A travelling gantry pulls a cable drag chain along the floor, and this part links the chain's moving end to the gantry's left foot. Measured from the foot's flat outer face and from the floor, the chain's end bracket has its top at 359 mm height. Its four M6 threads point up, at 72 and 188 mm out from the face, in two rows 30 mm apart along the track. The bracket is 60 mm long. The foot's steel face starts at 385 mm height and goes on upward. Chain and cables pull with up to 150 N along the track and weigh down with up to 150 N at 130 mm from the face. The hall is dusty, with weld spatter. We need 30 a year.

The chain bracket's top lies 26 mm below the lowest steel of the foot, so a flat plate would have nothing to join. I bend one 6 mm strip of S235 into an L. Its level leg lies on the bracket and reaches 202 mm out. Its upright leg rises to 440 mm, which laps the foot by 55 mm for welding.

The strip is 60 mm wide, as long as the bracket, so all four threads lie under it. The holes are 6.6 mm, and the outer pair keeps 14 mm to the end.

The weight bends the level leg most at the bend: 150 N × 124 mm = 18.6 N m on a section modulus of 360 mm³, about 52 MPa. Mild steel carries that easily. Laser cutting makes outline and holes in one go, and a single bend with 6 mm inside radius finishes the part.

The part in FreeCAD (millimetres):

```python
"""Tow arm. y is the height above the floor and z runs along the track. The foot's outer face is at x = -190, and -x points out from it."""

import math
import FreeCAD as App
import Part
from FreeCAD import Vector

UP = Vector(0, 0, 1)
BACK = Vector(0, 1, 0)
CLEAR = {3: 3.4, 4: 4.5, 5: 5.5, 6: 6.6, 8: 9, 10: 11, 12: 13.5, 16: 17.5, 20: 22}  # ISO 273 medium


def grid(us, vs):
    return [(u, v) for u in us for v in vs]


def row(count, pitch, middle=0):
    return [middle + (k - (count - 1) / 2) * pitch for k in range(count)]


FOOT_Z = 400
LEG_W = 380
TRAVEL_CHAIN_H = 50
TRAVEL_CHAIN_END_W = 128
TRAVEL_CHAIN_R = 150
CHAIN_END_L = 60
CHAIN_SCREWS = (15, 45)
TROUGH_X = -320
TROUGH_T = 3
TIE_T = 6
TOW_ARM_T = 6


def folded(start, corner, end, t, width):
    """A sheet that is bent along z, from z = 0 to its width."""
    # the sheet lies to the left of the path; inside radius = thickness
    x, y = corner
    middle = Vector(x - 2 * t, y + 2 * t, 0)
    diagonal = Vector(math.sqrt(0.5), -math.sqrt(0.5), 0)

    a = Vector(start[0], y, 0)
    b = Vector(middle.x, y, 0)
    c = Vector(x, middle.y, 0)
    d = Vector(x, end[1], 0)
    e = Vector(x - t, end[1], 0)
    f = Vector(x - t, middle.y, 0)
    g = Vector(middle.x, y + t, 0)
    h = Vector(start[0], y + t, 0)

    profile = Part.Wire([
        Part.LineSegment(a, b).toShape(),
        Part.Arc(b, middle + diagonal * (2 * t), c).toShape(),
        Part.LineSegment(c, d).toShape(),
        Part.LineSegment(d, e).toShape(),
        Part.LineSegment(e, f).toShape(),
        Part.Arc(f, middle + diagonal * t, g).toShape(),
        Part.LineSegment(g, h).toShape(),
        Part.LineSegment(h, a).toShape(),
    ])
    return Part.Face(profile).extrude(UP * width)


TROUGH_HALF = TRAVEL_CHAIN_END_W / 2 + TROUGH_T
TRAVEL_CHAIN_Z = TIE_T + TROUGH_T
TOW_Z = TRAVEL_CHAIN_Z + 2 * TRAVEL_CHAIN_R + TRAVEL_CHAIN_H
TRAVEL_CHAIN_TOWED = grid(CHAIN_SCREWS, row(2, TRAVEL_CHAIN_END_W - 12))

tow_arm = folded(
    (TROUGH_X - TROUGH_HALF - 5, TOW_Z),
    (-LEG_W / 2, TOW_Z),
    (-LEG_W / 2, FOOT_Z + 40),
    TOW_ARM_T,
    CHAIN_END_L,
)
holes = [
    Part.makeCylinder(CLEAR[6] / 2, TOW_ARM_T, Vector(TROUGH_X + y, TOW_Z, x), BACK)
    for x, y in TRAVEL_CHAIN_TOWED
]

result = tow_arm.cut(holes)
Part.show(result)
```
